On the outer side of a walking robot's knee, the shank's arm is bolted to the knee drive. The bolt heads and the leads there need a cover that people will see and that fixtures will knock against.

- Datum: the knee axis and the arm's flat outer face, which is round and 114 mm across.
- The arm has three M2.5 threads on a 105 mm circle, one of them straight above the axis. Screws may enter by 5 mm.
- Six bolt heads stand 1.5 mm proud of the face, within 81 mm diameter.
- Leads rise up to 2 mm above the face near the axis, then run down a channel below it.
- The cover comes off with a hand key for service, from outside.
- It carries no load but knocks.
- 60 a year.

Sixty a year don't pay for a mould, so I have this printed in PA12 powder and painted. It is a shallow dome of 114 mm, flush with the arm's round face. The room inside is 4 mm high, which clears the bolt heads by 2.5 mm and the leads by 2.

The side wall is 2 mm thick. On the outside a rim stands round a dish 1.2 mm deep, so the edge is 7.2 mm high and the roof in the dish is 2 mm thick.

Three posts in the edge carry the screws on a 3 mm floor, so an M2.5 × 8 enters the arm by the allowed 5 mm. Each head lies in a slot 5.2 mm wide that is open to the side. Its top is at 5.5 mm, below the rim, so nothing catches on it.

The model, in CadQuery:

```python
"""Knee disc. The disc over screws and cable on the outer side of the knee. Its origin is on the knee axis in the arm's outer face; z points outward and y up."""

import cadquery as cq

CLEARANCE = {2.5: 2.9, 3: 3.4, 4: 4.5, 5: 5.5, 6: 6.6, 8: 9}
CAP_HEAD = {2.5: (4.5, 2), 3: (5.5, 2.5), 4: (7, 3), 5: (8.5, 4), 6: (10, 5), 8: (13, 6)}  # ISO 4762: head, key

DRIVES = {32: dict(out_pcd=68, out_m=8)}
CAP_WALL = 2
CAP_FOOT = 3
KNEE = dict(drive=DRIVES[32])
DISC = dict(height=6, edge=4, rim=7, dish=1.2)


def screw_room(s):
    """The diameter of the recess that takes the heads of a drive's output screws."""
    return s["out_pcd"] + CAP_HEAD[s["out_m"]][0] + 4


def cap_screws(pcd, z=0):
    return cq.Workplane("XY", origin=(0, 0, z)).polarArray(pcd / 2, 90, 360, 3)


def disc_circle(s):
    return screw_room(s) + 20


def disc_d(s):
    return disc_circle(s) + 9


s = KNEE["drive"]
d = disc_d(s)
height = DISC["height"]
pcd = disc_circle(s)
edge = DISC["edge"]
dish = DISC["dish"]
mouth = d - 2 * (edge + DISC["rim"])

dome = (
    cq.Workplane("XZ")
    .lineTo(d / 2, 0)
    .lineTo(d / 2, height + dish - edge)
    .tangentArcPoint((d / 2 - edge, height + dish), relative=False)
    .lineTo(mouth / 2, height + dish)
    .lineTo(mouth / 2 - 2 * dish, height)
    .lineTo(0, height)
    .close()
    .revolve(360, (0, 0, 0), (0, 1, 0))
)

inner_r, inner_edge = d / 2 - CAP_WALL, edge - CAP_WALL
cavity = (
    cq.Workplane("XZ")
    .lineTo(inner_r, 0)
    .lineTo(inner_r, height - CAP_WALL - inner_edge)
    .tangentArcPoint((inner_r - inner_edge, height - CAP_WALL), relative=False)
    .lineTo(0, height - CAP_WALL)
    .close()
    .revolve(360, (0, 0, 0), (0, 1, 0))
)

# Posts from the foot out to the cover's wall
posts = cap_screws(pcd + 1).circle(8.6 / 2).extrude(height - CAP_WALL / 2).intersect(dome)
bores = cap_screws(pcd).circle(CLEARANCE[2.5] / 2).extrude(CAP_FOOT)

# Slots for the screw heads, open to the rim
slot_end = d + 6
slots = (
    cap_screws((pcd + slot_end) / 2, CAP_FOOT)
    .slot2D((slot_end - pcd) / 2 + 2 * 2.6, 2 * 2.6)
    .extrude(height + dish - CAP_FOOT)
)

result = dome.cut(cavity).union(posts).cut(bores).cut(slots)
```
